Design the structural floor of a shaken trough. It moves by up to ±2 mm in three directions, at rates of up to 25 Hz, so every gram counts.

Datum: the shaker's centre, z 0 at the part's underside. Four arms below hold it with M5 screws at x ±178.5, y ±85 and ±115. On top lies a sheet-steel frame, flat below and with rims 64 high at its rear and sides, 280 wide, from x -537.5 to 537.5, with a spout 270 wide that runs on to 567.5. It must lie flat over those screws. Three translucent plates of 356 x 275 sit in the frame, with their seams at about x ±178.5. M5 clamping screws come down at y ±127, x -457, -257, -100 and 539; the first four of them press with 800 N together. A fixed light lies 4 mm below, from x -532 to -207, and must shine through the rear plate. Two per cell, 60 a year.

It must be light, flat and open to the light below. I cut it from 8 mm 6061 plate, 1,086.5 x 280 mm. Eight millimetres give ten turns of M5 for the clamping screws.

Three windows, 236 wide, open it under the plates. The rear one lets the light through, and all three save mass: solid, the plate would weigh 6.6 kg, and the windows take out 4.9. What stays is a ledge round the edge, 22 mm wide and 33.5 at the front, and two cross bars of 36 mm. The bars lie under the seams, so they support the plates' ends, and the arms below are screwed to them. The ledges run on up to 370 mm past those screws, and the frame's rims stiffen them.

Those eight holes are countersunk to 11.4 mm, which sinks the heads just below the surface, and the steel frame lies flat over them. The front end runs 10 mm past its last two threads. After laser cutting the plate is drilled, countersunk and tapped.

The model, in FreeCAD:

```python
"""Plate carrier. Its underside is z 0; the shaker's centre, the brief's datum, is at x 787.5 (STAGE_X), y 0."""

import FreeCAD as App
import Part
from FreeCAD import Vector

Z = Vector(0, 0, 1)
BOTH = (-1, 1)
CLEAR = {3: 3.4, 4: 4.5, 5: 5.5, 6: 6.6, 8: 9, 10: 11, 16: 17.5}  # ISO 273 medium
SINK_D = {5: 11.4, 8: 18.1}
PANEL_T = 2
TROUGH_X = (250, 1325)
TROUGH_HALF = 140
LEDGE = 22
STAGE_X = sum(TROUGH_X) / 2
PLATE_CARRIER_T = 8
CROSS_BAR = 36
PLATE_PITCH = (TROUGH_X[1] - TROUGH_X[0] - 2 * PANEL_T) / 3  # three like plates line a trough
PLATE_GAP = 0.5
PLATES_X = [STAGE_X - PLATE_PITCH, STAGE_X, STAGE_X + PLATE_PITCH - PLATE_GAP]  # the front one is shut in between its neighbour and the sleeves on the two front clamping screws
PLATE_BOLT_X = 100
PLATE_BOLT_Y = 127
PLATE_SLEEVE_D = 8
PLATE_BOLTS = [(a * PLATE_BOLT_X, b * PLATE_BOLT_Y) for a in BOTH for b in BOTH]
HOOK_X = PLATES_X[2] + (PLATE_PITCH + PLATE_SLEEVE_D) / 2
PICK_BOLTS = [(PLATES_X[0] + u, v) for u, v in PLATE_BOLTS]
BAR_BOLTS, HOOK_BOLTS = ([(x, s * PLATE_BOLT_Y) for s in BOTH] for x in (PLATES_X[1] - PLATE_BOLT_X, HOOK_X))
CLAMP_BOLTS = PICK_BOLTS + BAR_BOLTS + HOOK_BOLTS
SADDLE_BOLTS = [(a * PLATE_PITCH / 2, b * y) for a in BOTH for b in BOTH for y in (85, 115)]


def holes(points, d, depth):
    """A cylinder down from each point."""
    return [Part.makeCylinder(d / 2, depth, p, -Z) for p in points]


def level(points, z):
    return [Vector(p[0], p[1], z) for p in points]


def span(middle, size):
    return middle - size / 2, middle + size / 2


def plate(xs, ys, zs, r):
    """A block with round upright corners, between three pairs of limits."""
    block = Part.makeBox(xs[1] - xs[0], ys[1] - ys[0], zs[1] - zs[0], Vector(xs[0], ys[0], zs[0]))
    uprights = [e for e in block.Edges if abs(e.Vertexes[0].Z - e.Vertexes[1].Z) > 0.001]
    return block.makeFillet(r, uprights)


def trough_windows(zs):
    """One opening under each feed plate; a cross bar lies under each seam."""
    bars = [edge for s in BOTH for edge in span(STAGE_X + s * PLATE_PITCH / 2, CROSS_BAR)]
    edges = [TROUGH_X[0] + LEDGE, *bars, TROUGH_X[1] - LEDGE]
    return [plate(xs, span(0, 2 * (TROUGH_HALF - LEDGE)), zs, 12) for xs in zip(edges[::2], edges[1::2])]


def carrier_bolts(z):
    return [Vector(STAGE_X + u, v, z) for u, v in SADDLE_BOLTS]


def make_plate_carrier():
    carrier = plate((TROUGH_X[0], HOOK_X + 10), (-TROUGH_HALF, TROUGH_HALF), (0, PLATE_CARRIER_T), 4)
    carrier = carrier.cut(trough_windows((0, PLATE_CARRIER_T)))
    carrier = carrier.cut(holes(level(CLAMP_BOLTS, PLATE_CARRIER_T), 5, PLATE_CARRIER_T))
    bolts = carrier_bolts(PLATE_CARRIER_T)
    carrier = carrier.cut(holes(bolts, CLEAR[5], PLATE_CARRIER_T))
    sink_r = SINK_D[5] / 2
    return carrier.cut([Part.makeCone(sink_r, 0, sink_r, p, -Z) for p in bolts])  # 90 degree countersinks


result = make_plate_carrier()
Part.show(result)
```
